This crank passes the level from one rod to the next at the elbow of a palletizing arm. Datum: its pivot, x ahead, y up, and z from the arm's middle plane.

It turns on a fixed shaft with a 32006 bearing at z 109 to 126, a 32005 at z 155 to 170, and a 40 × 55 × 7 seal from z 100.5. A Ø60 cap closes the hub at z 181, with six M3 screws on Ø54. The rear rod acts at x −200, y 75, z 203; the front rod at x 155, y 75, z 108. Each hangs on a pin with a Ø16 × 15 spigot and four M5 screws on Ø28, whose seat is 38 from the rod. A Ø38 cap closes the front pin's bore at z 165, with four M5 screws in the same threads.

It also stops the forearm at 17.5° up and 111.5° down. The forearm's Ø24 posts stand at radius 90, z 40 to 64, at 9° and 179° when level. Buffers are Ø20 × 12, on M6. The arm's Ø144 head lies between. Stop torque is 729 N m; the rear rod answers with 9.7 kN. 300 a year, indoors.

The stop decides this part, not the payload. At a buffer radius of 88 mm the torque becomes 729 / 0.088 = 8.3 kN, on a horn that must reach past the arm's head. The horn's end spans radius 78 to 100, and the horn stays at least 5 mm clear of the head. It stands at 47°, midway between the posts' contacts.

Its end is milled to a blade 15 mm thick, with one M6 thread through it for both buffers. The blade bends at 8,300 × 14 / (22 × 15² / 6) = 141 MPa. With its draft the horn widens to about 42 mm at the root, 92 mm away, where the stress is near 100 MPa. Ductile iron bears that, and sand casting forms hub, arms and horn in one piece.

The rod planes put the pin seats at z 165 and 146, so the plate is 19 mm thick there. Both arms are recessed 4 mm on the outer face. The rear arm is the most stressed place: the rod's 9.7 kN acts 47.5 mm off its middle plane, and where the recess leaves a section modulus of about 1,900 mm³ it bends at 9,700 × 47.5 / 1,900 = 243 MPa. EN-GJS-400-15 yields at 250 MPa, which leaves no margin, so the crank must be cast in EN-GJS-500-7, which yields at 320 MPa. A rib on the inner side stiffens the front arm, whose rod pulls 38 mm off its seat. The Ø70 hub is bored from both sides for the bearings.

The model, in CadQuery:

```python
"""Bell crank."""

import math
import cadquery as cq

REAR_PIN, FRONT_PIN = (-200, 75), (155, 75)  # the short sides of the two parallelograms
DRAFT = 1.5  # of the castings
STOCK = 3  # left on them where they are machined
LEAD_IN = 0.5  # chamfer at the mouth of a seat
CUTTER_R = 10
PITCH, TAP_DRILL = 0.5, 2.5  # M3
DRILL_POINT = 140
CUP_PRESS = 0.03
UP = (0, 0, 1)
TAPER_D = 47
BIG_TAPER_D = 55
BIG_TAPER_W = 17
PIN_BOSS_D = 42
PIN_SPIGOT_D = 16
PIN_CIRCLE = 28
PIN_SCREW = 5
LUG_RADII = (78, 100)
LUG_END = 43
CRANK_IN, CRANK_OUT, CRANK_HUB_D, CRANK_HUB_IN, CRANK_HUB_OUT = 146, 165, 70, 100, 181
CRANK_RECESSES = [[(-143, 74, 3), (-143, 64, 3), (-90, 45, 150), (-42, 17, 3), (-5, 68, 3)], [(9, 67, 3), (44, 23, 3), (76, 48, 100), (113, 65, 3), (113, 74, 3)]]
CRANK_BEARINGS = (109, 155)
CRANK_RIB = 132  # under the crank's front arm
HORN_ANGLE, HORN_SPAN, BLADE_T, BLADE_L = 47, 25, 15, 25
PITCH_BUFFER_R = 88
PITCH_BUFFER_Z = 54
CRANK_CAP_CIRCLE = 54


def polar(r, angle, about=(0, 0)):
    return about[0] + r * math.cos(math.radians(angle)), about[1] + r * math.sin(math.radians(angle))


def ring(d, count, start=0, about=(0, 0)):
    """Points evenly spaced on a circle."""
    return [polar(d / 2, start + 360 * k / count, about) for k in range(count)]


def flat(z):
    return cq.Workplane("XY", origin=(0, 0, z))


def outline(arcs, z):
    """A closed outline of arcs (centre, radius, first angle, last angle), with lines between those that do not touch."""
    about, r, first, _ = arcs[0]
    here = polar(r, first, about)
    path = flat(z).moveTo(*here)
    for about, r, first, last in arcs:
        start, middle, end = (polar(r, angle, about) for angle in (first, (first + last) / 2, last))
        if math.dist(here, start) > 1e-6:
            path = path.lineTo(*start)
        if r:
            path = path.threePointArc(middle, end)
        here = end
    return path.close()


def headings(circles):
    """The directions of the lines that run from each circle to the next."""
    return [math.degrees(math.atan2(b[1] - a[1], b[0] - a[0]) - math.asin((b[2] - a[2]) / math.dist(a[:2], b[:2]))) for a, b in zip(circles, circles[1:] + circles[:1])]


def belt(circles, z):
    """The outline that runs anticlockwise round circles (x, y, r); a negative radius is a hollow, and none a sharp corner."""
    ways = headings(circles)
    arcs = []
    for k, (x, y, r) in enumerate(circles):
        come, go = ways[k - 1], ways[k]
        turn = (go - come) % 360 if r > 0 else -((come - go) % 360)
        arcs.append(((x, y), r, come - 90, come + turn - 90))
    return outline(arcs, z)


def grown(circles, grow):
    """The circles of a belt that is larger by so much all round; its sharp corners stay sharp."""
    ways = headings(circles)
    larger = []
    for k, (x, y, r) in enumerate(circles):
        if r:
            larger.append((x, y, r + grow))
        else:
            half_turn = (ways[k] - ways[k - 1]) % 360 / 2
            larger.append((*polar(grow / math.cos(math.radians(half_turn)), ways[k - 1] + half_turn - 90, (x, y)), 0))
    return larger


def rounded(points):
    """The circles in the corners (x, y, radius) of an anticlockwise polygon."""
    circles = []
    for before, here, after in zip(points[-1:] + points[:-1], points, points[1:] + points[:1]):
        come, go = (math.atan2(b[1] - a[1], b[0] - a[0]) for a, b in ((before, here), (here, after)))
        turn = (go - come + math.pi) % math.tau - math.pi
        r = math.copysign(here[2], turn)
        circles.append((*polar(r / math.cos(turn / 2), math.degrees(come + turn / 2) + 90, here), r))
    return circles


def sector(radii, angles, r, z, grow=0):
    """A piece of a ring between two radii and two angles, with corners of radius r, grown by so much all round."""
    (inner, outer), (start, end) = radii, angles
    near, far = (math.degrees(math.asin(r / radius)) for radius in (inner + r, outer - r))
    return outline([
        ((0, 0), outer + grow, start + far, end - far),
        (polar(outer - r, end - far), r + grow, end - far, end + 90),
        (polar(inner + r, end - near), r + grow, end + 90, end - near + 180),
        ((0, 0), inner - grow, end - near, start + near),
        (polar(inner + r, start + near), r + grow, start + near + 180, start + 270),
        (polar(outer - r, start + far), r + grow, start + 270, start + far + 360),
    ], z)


def loft(*outlines):
    return cq.Workplane(obj=cq.Solid.makeLoft([o.val() for o in outlines], True))


def flared(circles, z0, z1, grow):
    """A solid on a belt at z0 that has grown by so much all round at z1."""
    return loft(belt(circles, z0), belt(grown(circles, grow), z1))


def boss(d, at, z0, z1, edge=0):
    """A drafted round boss, d across at z0, whose end at z1 is rounded."""
    height = abs(z1 - z0)
    r = d / 2 - height * math.tan(math.radians(DRAFT))
    way = cq.Vector(0, 0, 1 if z1 > z0 else -1)
    body = cq.Workplane(obj=cq.Solid.makeCone(d / 2, r, height, cq.Vector(*at, z0), way))
    return body.faces(">Z" if z1 > z0 else "<Z").edges().fillet(edge) if edge else body


def recess(points, face, depth, flare):
    """A shallow cast pocket in a face: points are its floor, and its flanks flare out to the face."""
    return flared(rounded(points), face - depth, face + 1, flare * (depth + 1) / depth)


CRANK_MID = (CRANK_IN + CRANK_OUT) / 2
CRANK_CUP_BACK = CRANK_BEARINGS[0] + BIG_TAPER_W
PINS = [REAR_PIN, FRONT_PIN]

# The casting
half, end = (CRANK_OUT - CRANK_IN) / 2 - 0.5, PIN_BOSS_D / 2
under, top = (150, -105, -158), (-22, 1586, -1500)
crank = (
    belt([(0, 0, 24), under, (*FRONT_PIN, end), top, (*REAR_PIN, end), (-205, -207, -260)], CRANK_MID)
    .extrude(half, taper=2 * DRAFT)
    .faces(">Z").edges().fillet(3)
)
for p in PINS:
    crank = crank.union(boss(PIN_BOSS_D + 1, p, CRANK_MID, CRANK_OUT + STOCK))
crank = crank.mirror("XY", (0, 0, CRANK_MID), union=True)
for points in CRANK_RECESSES:
    crank = crank.cut(recess(points, CRANK_MID + half, 4, 4))

r = CRANK_HUB_D / 2
hub = (
    cq.Workplane("XZ")
    .polyline([(0, CRANK_HUB_IN - STOCK), (r - 2.5, CRANK_HUB_IN - STOCK), (r, CRANK_MID), (r - 2, CRANK_HUB_OUT + STOCK), (0, CRANK_HUB_OUT + STOCK)])
    .close()
    .revolve(360, (0, 0, 0), (0, 1, 0))
)


def at_hub(edge):
    """Whether an edge is one where the arms meet the hub."""
    middle = edge.Center()
    return math.hypot(middle.x, middle.y) < r + 1 and 0.1 < abs(middle.z - CRANK_MID) < half + 0.1


crank = crank.union(hub).edges().filter(at_hub).fillet(3)
for z in (CRANK_IN - 4, CRANK_MID + 2):
    crank = crank.union(boss(18, (4, -r), CRANK_MID, z, 1.5))

# On the inner side a rib stiffens the front arm, and the horn reaches over the lower arm's head to the forearm's posts
rib = [(0, 0, 19), (*under[:2], under[2] - 4.5), (130, 73, 14), (89.2636, 85.0848, 0), (20, 60, 18)]
rib_top = CRANK_IN + 2
crank = crank.union(flared(rib, CRANK_RIB, rib_top, (rib_top - CRANK_RIB) * math.tan(math.radians(2 * DRAFT))))
horn_angles = (HORN_ANGLE - HORN_SPAN / 2, HORN_ANGLE + HORN_SPAN / 2)
horn_grow = (CRANK_MID - LUG_END) * math.tan(math.radians(1))
crank = crank.union(loft(sector(LUG_RADII, horn_angles, 3, LUG_END), sector(LUG_RADII, horn_angles, 3, CRANK_MID, horn_grow)))

# Hub faces
crank = crank.cut(flat(CRANK_HUB_OUT).circle(CRANK_HUB_D / 2 + 2).extrude(STOCK + 1))
crank = crank.cut(flat(CRANK_HUB_IN).circle(CRANK_HUB_D / 2 + 2).extrude(-STOCK - 1))

# Bearing seats, with the shoulder and the cage relief between them
inner_r, outer_r = (BIG_TAPER_D - CUP_PRESS) / 2, (TAPER_D - CUP_PRESS) / 2
bore = (
    cq.Workplane("XZ")
    .polyline([
        (0, CRANK_HUB_IN - 0.2),
        (inner_r + LEAD_IN, CRANK_HUB_IN - 0.2),
        (inner_r + LEAD_IN, CRANK_HUB_IN),
        (inner_r, CRANK_HUB_IN + LEAD_IN),
        (inner_r, CRANK_CUP_BACK),
        (48 / 2, CRANK_CUP_BACK),
        (48 / 2, CRANK_CUP_BACK + 3),
        (41 / 2, CRANK_CUP_BACK + 3),
        (41 / 2, CRANK_BEARINGS[1]),
        (outer_r, CRANK_BEARINGS[1]),
        (outer_r, CRANK_HUB_OUT - LEAD_IN),
        (outer_r + LEAD_IN, CRANK_HUB_OUT),
        (outer_r + LEAD_IN, CRANK_HUB_OUT + 0.2),
        (0, CRANK_HUB_OUT + 0.2),
    ])
    .close()
    .revolve(360, (0, 0, 0), (0, 1, 0))
)
crank = crank.cut(bore)

# Cap screws
deep = 9 + math.ceil(2.5 * PITCH)
point = TAP_DRILL / 2 / math.tan(math.radians(DRILL_POINT / 2))
tapped = (
    cq.Workplane("XZ")
    .polyline([(0, -deep - point), (TAP_DRILL / 2, -deep), (TAP_DRILL / 2, -9), (3 / 2, -9), (3 / 2, 0), (0, 0)])
    .close()
    .revolve(360, (0, 0, 0), (0, 1, 0))
    .val()
)
for x, y in ring(CRANK_CAP_CIRCLE, 6):
    crank = crank.cut(cq.Workplane(obj=tapped.moved(cq.Location(cq.Vector(x, y, CRANK_HUB_OUT)))))

# Pin faces
crank = crank.cut(flat(CRANK_OUT).pushPoints(PINS).circle(PIN_BOSS_D / 2 + 3).extrude(STOCK + 1))
crank = crank.cut(flat(CRANK_IN).center(*REAR_PIN).circle(PIN_BOSS_D / 2 + 3).extrude(-STOCK - 1))
crank = crank.cut(flat(CRANK_IN).center(*FRONT_PIN).circle(PIN_BOSS_D / 2 + 1).extrude(CRANK_RIB - CRANK_IN - 1))

# Bore and screws of the rod pins
through = CRANK_OUT - CRANK_IN + STOCK
crank = crank.cut(flat(CRANK_OUT).pushPoints(PINS).circle(PIN_SPIGOT_D / 2).extrude(-through))
screws = [s for p in PINS for s in ring(PIN_CIRCLE, 4, 45, p)]
crank = crank.cut(flat(CRANK_OUT).pushPoints(screws).circle(PIN_SCREW / 2).extrude(-through))

# Blade at the end of the horn, milled with the side of a cutter
blade_in, blade_out = LUG_RADII[0] - 14, LUG_RADII[1] + 12
aside = BLADE_T / 2 + CUTTER_R
flanks = (
    cq.Workplane(cq.Plane((0, 0, LUG_END - 1), (*polar(1, HORN_ANGLE), 0), UP))
    .pushPoints([((blade_in + blade_out) / 2, side * aside) for side in (-1, 1)])
    .slot2D(blade_out - blade_in + 2 * CUTTER_R, 2 * CUTTER_R)
    .extrude(BLADE_L + 1)
)
crank = crank.cut(flanks)

# Buffer studs
stud = (
    cq.Workplane(cq.Plane((*polar(PITCH_BUFFER_R, HORN_ANGLE), PITCH_BUFFER_Z), UP, (*polar(1, HORN_ANGLE + 90), 0)))
    .circle(6 / 2)
    .extrude(BLADE_T, both=True)
)
crank = crank.cut(stud)

result = crank
```
